We need a cover for the outside of a rover's motor bracket, 40 a year. It lies flat on the bracket, between it and the wheel, and keeps grit out of the bracket's openings. It also takes the heads of the motor's screws.

With the shaft axis as datum, x rearward and z up, the openings lie between x = -51 and 31 and between z = -17 and 12.5. Bracket screws, M3, are at x = -49 and 29, z = 19 and -24. Motor screws, M3 x 14, are at (-7, ±15.5) and (-20.4, ±7.75). They cross 8 mm of bracket behind the cover and must enter the gearbox by at least 2.5 mm; its threads are 4.5 mm deep. A coupling 11.8 mm across turns on the shaft axis. The wheel's inner face is 16 mm from the bracket. Nothing may hang more than 35 mm below the shaft.

A flat cover with nine round holes is a laser job, so I cut it from acrylic sheet.

The motor screws settle the thickness. Of their 14 mm, 8 go through the bracket, and a 3 mm plate leaves 3 mm in the gearbox. A 4 mm plate would leave only 2, below the minimum. At 2 mm they would come within 0.5 mm of the threads' end.

The outline is a rectangle of 90 x 55 mm with 1.5 mm corners. It puts every bracket screw 6 mm from two edges, so 4.3 mm of acrylic remains outside each 3.4 mm hole, and it covers all the openings. Its lower edge is 30 mm below the shaft, within the limit.

The shaft hole is 18 mm, which leaves 3.1 mm all round the coupling. That keeps a slightly bent shaft from rubbing, but grit up to 3 mm can still get in there, as far as the gearbox's face. The cover keeps grit out of the other openings only. As drawn it therefore misses the brief at the shaft, and needs a felt ring glued round the hole on the wheel's side: 2 mm thick, 26 mm across, with a bore of 11.5 mm. The felt touches the coupling all round and gives way to a bent shaft. It ends 13 mm from the axis, and the nearest screw heads begin at 14 mm.

CAD program (CadQuery, mm):

```python
"""Face plate. Origin on the shaft axis; x points rearward, y is the brief's z, and z runs through the thickness."""

import math
import cadquery as cq

M3_CLEAR = 3.4
SHAFT_OFFSET = 7
MOTOR_PCD = 31
MOTOR_HOLES = [(-SHAFT_OFFSET + MOTOR_PCD / 2 * math.cos(a), MOTOR_PCD / 2 * math.sin(a)) for a in map(math.radians, range(30, 360, 60))]
MOTOR_SCREWS = MOTOR_HOLES[1:5]
PLATE_L, PLATE_H, PLATE_T, PLATE_X, PLATE_Z, PLATE_INSET, PLATE_CORNER, HUB_HOLE_D = 90, 55, 3, -10, -2.5, 6, 1.5, 18
PLATE_BOLTS = [(PLATE_X + i * (PLATE_L / 2 - PLATE_INSET), PLATE_Z + k * (PLATE_H / 2 - PLATE_INSET)) for i in (-1, 1) for k in (-1, 1)]

plate = (
    cq.Workplane("XY")
    .center(PLATE_X, PLATE_Z)
    .rect(PLATE_L, PLATE_H)
    .extrude(PLATE_T)
    .edges("|Z")
    .fillet(PLATE_CORNER)
)
hub_hole = cq.Workplane("XY").circle(HUB_HOLE_D / 2).extrude(PLATE_T)
screw_holes = cq.Workplane("XY").pushPoints(PLATE_BOLTS + MOTOR_SCREWS).circle(M3_CLEAR / 2).extrude(PLATE_T)

result = plate.cut(hub_hole).cut(screw_holes)
```
